- Closes a service hatch in the cast base of a crystal growth furnace. Behind it are the crucible lift and its balance.
- Datum: the hatch's centre. The hatch is 480 mm wide and 440 mm high.
- Round it stands a machined pad, 568 mm wide and 556 mm high. The cover must stay within it.
- The pad has four M8 threads, 17 mm deep, at 264 mm left and right, 226 mm above and 242 mm below the datum.
- Fluted thumb screws M8 x 20 with 30 mm heads go into these threads. Service staff take the cover off without tools.
- It keeps hands and dirt out. It seals nothing and carries only its own weight and the odd knock.
- Dry laboratory air.
- 40 a year: two on each of 20 furnaces.

This is a lid that one person removes by hand, so I keep it a flat plate: 564 x 544 x 6 mm, laser-cut from mild steel S235, with brushed edges and paint. At 6 mm it stays flat across the 480 mm hatch without folds or ribs. It weighs 564 x 544 x 6 mm x 7.85 g/cm³ = 14.5 kg, which one person can still lift, given something to hold.

A bare plate has nothing to hold: the pad reaches past it on every side, so no finger gets behind its edges. So it carries two bought upright bow handles, 40 mm high with 120 mm between their M6 threads, 180 mm left and right of the plate's centre. Their four 6.6 mm holes lie 60 mm above and below that centre. M6 x 12 button screws go in from behind, within the hatch, and reach 6 mm into the handles.

With four round screw holes, one hand would have to hold all 14.5 kg while the other turns out the last screw, and the plate could drop on hands or feet. So the two lower holes are slots, open at the plate's lower edge. Staff loosen the lower screws by a turn and take the upper two out. The plate then stands on the lower screws, whose heads keep it from tipping off, until both hands lift it by the handles. It is clear of the screws' heads after 48 mm. The slots end 17.5 mm below the hatch, so the pad shuts them from behind.

The plate overlaps the hatch by at least 42 mm on every side, and ends 2 mm inside the pad's sides.

The two upper holes and the two slots are 9 mm wide, so the M8 screws have 0.5 mm of play on each side and start easily by hand. They lie 18 mm from the side edges, so the 30 mm heads stay within the plate, and bridge the slots with 10.5 mm on each side. Through 6 mm of plate, a 20 mm screw reaches 14 mm into the 17 mm thread and clamps before it bottoms. The corners are rounded by 8 mm.

The part in FreeCAD (millimetres):

```python
"""Base cover. The origin is the centre of the plate's rear face, 2 mm below the hatch's centre; Y points up and Z out of the base."""

import FreeCAD as App
import Part
from FreeCAD import Vector

UP = Vector(0, 0, 1)


def grid(us, vs):
    return [(u, v) for u in us for v in vs]


def about(middle, half):
    return middle - half, middle + half


CLEAR = {4: 4.5, 5: 5.5, 6: 6.6, 8: 9, 10: 11, 12: 13.5, 16: 17.5}
COVER_W = 564
COVER_H = 544
COVER_T = 6
COVER_KNOBS = grid(about(0, 264), about(-6, 234))
COVER_HANDLES = grid(about(0, 180), about(0, 60))  # screws of the two bow handles


def slab(size, t, r):
    """A plate centred on the origin, its upright edges rounded by r."""
    w, h = size
    plate = Part.makeBox(w, h, t, Vector(-w / 2, -h / 2, 0))
    upright = [e for e in plate.Edges if e.BoundBox.ZLength > t / 2]
    return plate.makeFillet(r, upright)


def drill(shape, d, depth, points):
    return shape.cut([Part.makeCylinder(d / 2, depth, Vector(x, y, 0), UP) for x, y in points])


def slot(shape, width, depth, points):
    """Slots for screws at the points, open at the plate's lower edge."""
    low = -COVER_H / 2
    return shape.cut([Part.makeBox(width, y + width / 2 - low, depth, Vector(x - width / 2, low, 0)) for x, y in points])


size = (COVER_W, COVER_H)
t = COVER_T
holes = [(x, y) for x, y in COVER_KNOBS if y > 0]
slots = [(x, y) for x, y in COVER_KNOBS if y < 0]  # the plate stands on these screws until it is lifted off
d = CLEAR[8]
r = 8

piece = slab(size, t, r)
piece = drill(piece, d, t, holes)
piece = slot(piece, d, t, slots)
piece = drill(piece, CLEAR[6], t, COVER_HANDLES)

result = piece
Part.show(result)
```
